An electronics box inside an outdoor robot needs a seal under its lid. The hull keeps most water out; this is the second barrier, against damp and splashes while the hull is open.

The box's rim has a step along its inner edge, 2 mm wide and 1 mm deep. The step's outer edge measures 58 x 160 mm with 7.5 mm corners, and the box's opening is 54 x 156 mm with 5.5 mm corners. The flat plastic lid comes down onto the rim itself. Outside the step, four screws hold its rear edge, and its front edge lies under the heads of four shoulder screws, which stay in and leave it 0.1 mm of play.

The lid goes on at a slight tilt, rear edge up, and slides 12 mm forward under those heads before it drops, and it is taken off many times. The seal mustn't get lost or fall onto the boards. 100 a year.

With the lid resting on the rim, the step's 1 mm depth sets how far the seal is squeezed, however hard the screws are tightened. I choose 1.5 mm foam, which closes to 1 mm, a third of its thickness. Along the front it can lift the lid by its 0.1 mm of play, and closes to 1.1 mm, still over a quarter. That needs little force from a thin plastic lid.

The ring measures 57.6 x 159.6 mm outside, 0.2 mm clear of the step's edge all round, so it drops in even when the lid is slightly off. Its inner edge follows the 54 x 156 mm opening. That leaves a band 1.8 mm wide, which doesn't hang over the boards.

The foam is self-adhesive and sticks to the lid. It then comes away with the lid, and can't fall into the box while the glue holds. Its rear run lifts clear of the step before the lid slides. Its front run doesn't, because the shoulder screws keep the lid down there: it drags over the step's floor, and on the way in it meets the floor's inner edge about 0.4 mm too low. That pushes at the glue, so look at the front run each time the lid is off, and fit a new ring if it has begun to peel.

It is cut by laser in one closed ring, so there is no joint to leak and no cutting die to pay for.

The part in FreeCAD (millimetres):

```python
"""Box gasket."""

import FreeCAD as App
import Part
from FreeCAD import Vector

GASKET_T = 1.5
BOX = (60, 162, 42)
BOX_WALL = 3
BOX_CORNER = 5.5
BOX_REBATE = 2


def box_room(grow=0):
    length = BOX[0] + 2 * (grow - BOX_WALL)
    width = BOX[1] + 2 * (grow - BOX_WALL)
    room = Part.makeBox(length, width, GASKET_T, Vector(-length / 2, -width / 2, 0))
    corners = [e for e in room.Edges if e.BoundBox.ZLength > GASKET_T / 2]
    return room.makeFillet(BOX_CORNER + grow, corners)


gasket = box_room(BOX_REBATE - 0.2).cut(box_room())

result = gasket
Part.show(result)
```
